- Grips round aluminium tubes in the undercarriage of a drone. 2,800 a year, so a low piece cost matters.
- Datum: the tube's axis.
- Tube: 25 mm outside, 0.8 mm wall.
- It covers one half of the tube. The other half is covered by a second clamp or by a tee fitting, whose face is 0.5 mm beyond the axis. The joint must still have a gap when tight.
- M3 screws pass 15.5 mm to each side of the axis, square to the joint.
- In some places a flat shelf, or the screw heads, bears on the side away from the tube, 15.5 mm from the axis.
- Worst load: 310 N pulling the clamp away from the tube, when someone knocks a spray boom.
- Pesticide mist and rinse water.

At 2,800 a year the cheapest form is a flat profile, so I laser-cut the half-round outline from 6 mm 6061 plate. Only the two screw holes are drilled afterwards, through the plate's edge.

The piece is 37 mm wide. Its joint face stands 0.5 mm off the tube's axis, so two halves leave 1 mm to draw down. The 3.2 mm holes have 1.4 mm of metal all round.

The web behind the tube is 3 mm thick. The joint stays open, so the screws' whole pull goes round the tube through this web, and tightening loads it more than the knock does. At 0.5 N m an M3 screw pulls with about 0.5 / (0.2 x 0.003) = 830 N; with the knock's 155 N on top that is 985 N. Drawn down on the tube, the clamp works as a strap. The web's middle lies 14 mm from the axis and the screws 15.5 mm, so it bends with 985 x 1.5 = 1,480 N mm. Over 6 x 3² / 6 = 9 mm³ that is 164 MPa, and the pull itself adds 985 / 18 = 55 MPa. A bore cut 0.1 mm over the tube's size adds about 27 MPa as it closes in. Together that is 246 MPa, below 6061-T6's yield of about 275 MPa.

At the 1 N m usual for M3, tightening alone would give 370 MPa and the web would yield. So the assembly drawing must call for 0.5 N m, beyond the drag of any lock nut.

Tumbling takes off the burrs, and anodising protects it.

The part in CadQuery (millimetres):

```python
"""Tube clamp."""

import cadquery as cq

CLAMP_T = 6
CLAMP_GAP = 1
CLAMP_WEB = 3  # from a clamp's bore to its back, and to the axes of its screws
LEG_D = 25
CLEAR = {3: 3.2, 4: 4.2, 5: 5.2}

d = LEG_D

half = (
    cq.Workplane("XY", origin=(0, CLAMP_GAP / 2, 0))
    .box(
        d + 4 * CLAMP_WEB,
        d / 2 + CLAMP_WEB - CLAMP_GAP / 2,
        CLAMP_T,
        centered=(True, False, False),
    )
    .cut(cq.Workplane("XY").circle(d / 2).extrude(CLAMP_T))
    .faces(">Y")
    .workplane(origin=(0, 0, CLAMP_T / 2))
    .pushPoints([(s * (d / 2 + CLAMP_WEB), 0) for s in (1, -1)])
    .hole(CLEAR[3])
)

result = half
```
